- Job: carries the flux of a 1 kVA, 50 Hz transformer through and around its single coil. A straight bar closes the open end; ideally it comes from this part's own waste.
- Datum: centre of the coil.
- Coil former: bore 56.4 mm wide and 72.4 mm deep; outside 111 mm wide and 83.6 mm high.
- Stack: 48 of these fill 72 mm of depth, laid from alternate ends.
- Bolts: three M6, 56 mm below the datum, at 0 and 72 mm to either side. The outer two wear sleeves of 7.6 mm diameter.
- Duty: 1.2 V a turn, peak flux density 1.2 to 1.5 T, low loss.
- Room: 190 mm wide.
- Need: 96,000 a year.

A stack of 72 mm in 48 layers makes each packet 1.5 mm thick: three stamped sheets of 0.5 mm electrical steel, thin enough to limit eddy currents. That leaves nothing for coating and air. At 96% steel, 48 packets stand 75 mm deep, 2.6 mm more than the former's bore. 46 packets fill 72 mm, so the count must come down to 46 before cores are laced.

The tongue is 56 mm wide, which leaves 0.4 mm in the bore. At 96% steel it gives 3,870 mm² and 1.4 T. Each outer leg and the yoke carry half the flux, so they are 28 mm wide.

The windows are 28 × 84 mm. That leaves the former 0.5 mm at each side and 0.4 mm in height. Two E's stamped with their open ends together yield two closing bars of 28 × 168 mm from the windows, so the outline wastes no steel there.

Three 8 mm holes pass the bolts, with 0.4 mm to spare over the sleeves of the outer two. The outer holes keep 8 mm of steel to the side edge. The packet is 168 mm wide and 112 mm high, and at 96,000 a year stamping is the natural process.

CAD program (CadQuery, mm):

```python
"""E packet."""

import cadquery as cq

CORE_W = 168
LIMB, TONGUE, WINDOW_H = CORE_W / 6, CORE_W / 3, CORE_W / 2
CORE_H = WINDOW_H + 2 * LIMB
LAMINATION = 0.5
PACKET = 3 * LAMINATION
BOLT_X = 72
BOLT_Z = (CORE_H - LIMB) / 2
CORE_HOLE = 8

windows = (
    cq.Workplane("XZ")
    .rarray(TONGUE + LIMB, 1, 2, 1)
    .rect(LIMB, WINDOW_H)
    .extrude(PACKET, both=True)
)

bolt_holes = (
    cq.Workplane("XZ")
    .pushPoints([(x, -BOLT_Z) for x in (-BOLT_X, 0, BOLT_X)])
    .circle(CORE_HOLE / 2)
    .extrude(PACKET, both=True)
)

packet = (
    cq.Workplane("XZ")
    .center(0, -LIMB / 2)
    .rect(CORE_W, CORE_H - LIMB)
    .extrude(PACKET / 2, both=True)
    .cut(windows)
    .cut(bolt_holes)
)

result = packet
```
